Two of these uprights form the moving inner stage of a truck's mast, 300 a year. Inside each, a 435 mm tall carriage travels 1,125 mm on rollers 88.4 mm in diameter, with 30 mm below for a stop and 20 mm spare above, up to a head plate on the upright's top end; the rollers lie 22 to 50 mm in from the upright's back, press forward or rearward with 14 kN each, and a plastic side pad slides along the middle of the inside. On the back, in the middle, two roller stubs with an 11.8 mm pilot, 5 mm long, must be located 65 and 425 mm above the lower end, and the upright bears a bending moment of 6 kN m in the fore-and-aft plane.

The travel fixes the length: 30 + 435 + 1,125 + 20 = 1,610 mm. Rollers that push both ways need two parallel tracks, so I saw the upright from S355 mast channel, 114.3 x 50.8 mm and 12.7 mm thick. It is 88.9 mm wide inside, which leaves the rollers 0.5 mm of play, and its flanges just cover their full width.

The section modulus is about 71,600 mm³, so 6 kN m gives 84 MPa. A roller also bends its flange locally. With the force spread at 45°, that comes to about 260 MPa, below the 355 MPa yield but worth a test.

The stubs' 12 mm holes are drilled only 6 mm deep. The inside of the web stays unbroken for the sliding pad, and the holes lie in the middle of the depth, where bending stress is lowest.

The model, in CadQuery:

```python
"""Inner channel."""

import cadquery as cq

CHANNEL_D, CHANNEL_W, CHANNEL_T = 114.3, 50.8, 12.7
INNER_Z = (55, 1665)
INNER_ROLLERS = (120, 480)
STUB_PILOT = (12, 6)


def channel(z):
    """Mast profile: its back lies on y = 0 and it opens toward +y."""
    outer, inner = CHANNEL_D / 2, CHANNEL_D / 2 - CHANNEL_T
    return (
        cq.Workplane("XY", origin=(0, 0, z[0]))
        .polyline([
            (-outer, 0),
            (outer, 0),
            (outer, CHANNEL_W),
            (inner, CHANNEL_W),
            (inner, CHANNEL_T),
            (-inner, CHANNEL_T),
            (-inner, CHANNEL_W),
            (-outer, CHANNEL_W),
        ])
        .close()
        .extrude(z[1] - z[0])
    )


def make_inner_channel():
    """Its holes are blind, so that the carriage's thrust pads slide on an unbroken web. z counts from the floor under the truck: the lower end lies at z = 55."""
    diameter, depth = STUB_PILOT
    pilots = (
        cq.Workplane("XZ")
        .pushPoints([(0, z) for z in INNER_ROLLERS])
        .circle(diameter / 2)
        .extrude(-depth)
    )
    return channel(INNER_Z).cut(pilots)


result = make_inner_channel()
```
